On the front of a panel meter, 28 indicator lamps behind 3.3 mm holes should be invisible until they light; a covering over the meter's face does this, 1000 a year, indoors and touched only by fingertips. The face is the flat floor of a recess, 180.5 x 257.5 mm, whose walls meet it with a 1 mm radius, and screw posts 13.5 mm across stand in its corners, 89 mm to either side of the centre and 127 mm above and below. From that centre, a display window of 78 x 21 mm lies flush in a pocket 0.3 mm larger, 101 mm up, and has to stay clear to read; four square keys come through 16.6 mm openings 61 mm to the right, at 68, 37 and 17 mm up and 14 mm down, and stand 1.5 mm proud.

Tinted polyester film hides a dark lamp and lets a lit one through, so the lamps need no holes in it. At 0.25 mm it stays well below the keys' tops. An adhesive back holds it to the face, with no fixings to show.

The film is 177.5 x 254.5 mm. That leaves 1.5 mm to the recess walls, which keeps its edge 0.5 mm off the 1 mm radius at their foot, where it would lift. The corners are cut off by 12 mm, which clears the screw posts by about 1.7 mm.

The window's opening is 77 x 20 mm, so the film covers the 0.15 mm gap round the window in the pocket and laps the window itself by 0.5 mm. This hides no digits, as the pocket's ledge already covers the outer 2.5 mm of the window from behind. The key openings are 17.4 mm square with 2.5 mm corners, and leave the 16 mm keys 0.7 mm a side.

These fits allow for the errors of die and jig. A steel-rule die is good to about 0.25 mm, and laying the film in a jig adds some 0.1 mm. At 0.35 mm off, the film still laps the window by 0.15 mm, as much as the window can shift in its pocket. The keys keep 0.35 mm, and can shift by 0.3 mm in the face. The film's edge stays 0.15 mm off the radius. A film of 178 x 255 mm, with an opening of the window's own size and key openings of 16.6 mm like the face's, is too close: at 0.35 mm off, the gap shows on one side of the window, even a centred key is 0.05 mm short of room and rubs, and the film's edge touches the radius.

Everything is an outline in one thin sheet. A steel-rule die cuts it in one stroke and is a cheap tool for 1000 a year.

CAD program (build123d, mm):

```python
"""Face overlay. Tinted film that hides the lamps until they light."""

from build123d import *

RIM_W = 200
RIM_H = 277
RIM_WIDTH = 9
WINDOW_W, WINDOW_H, WINDOW_Y = 78, 21, 101
KEY_SIZE, KEY_X, MODE_KEY_YS, SELECT_KEY_YS = 16, 61, (68, -14), (37, 17)
OVERLAY_T = 0.25


def grid(xs, ys):
    return [(x, y) for x in xs for y in ys]


with BuildPart() as part:
    with BuildSketch() as film:
        Rectangle(RIM_W - 2 * RIM_WIDTH - 4.5, RIM_H - 2 * RIM_WIDTH - 4.5)  # clear of the radius round the face, with die and jig 0.35 off
        chamfer(film.vertices(), 12)
        with Locations((0, WINDOW_Y)):
            RectangleRounded(WINDOW_W - 1, WINDOW_H - 1, 1, mode=Mode.SUBTRACT)  # the film laps the window and hides the gap round it
        with Locations(*grid([KEY_X], MODE_KEY_YS + SELECT_KEY_YS)):
            RectangleRounded(KEY_SIZE + 1.4, KEY_SIZE + 1.4, 2.5, mode=Mode.SUBTRACT)  # wider than the face's, so that no key rubs on the film
    extrude(amount=OVERLAY_T)

result = part.part
```
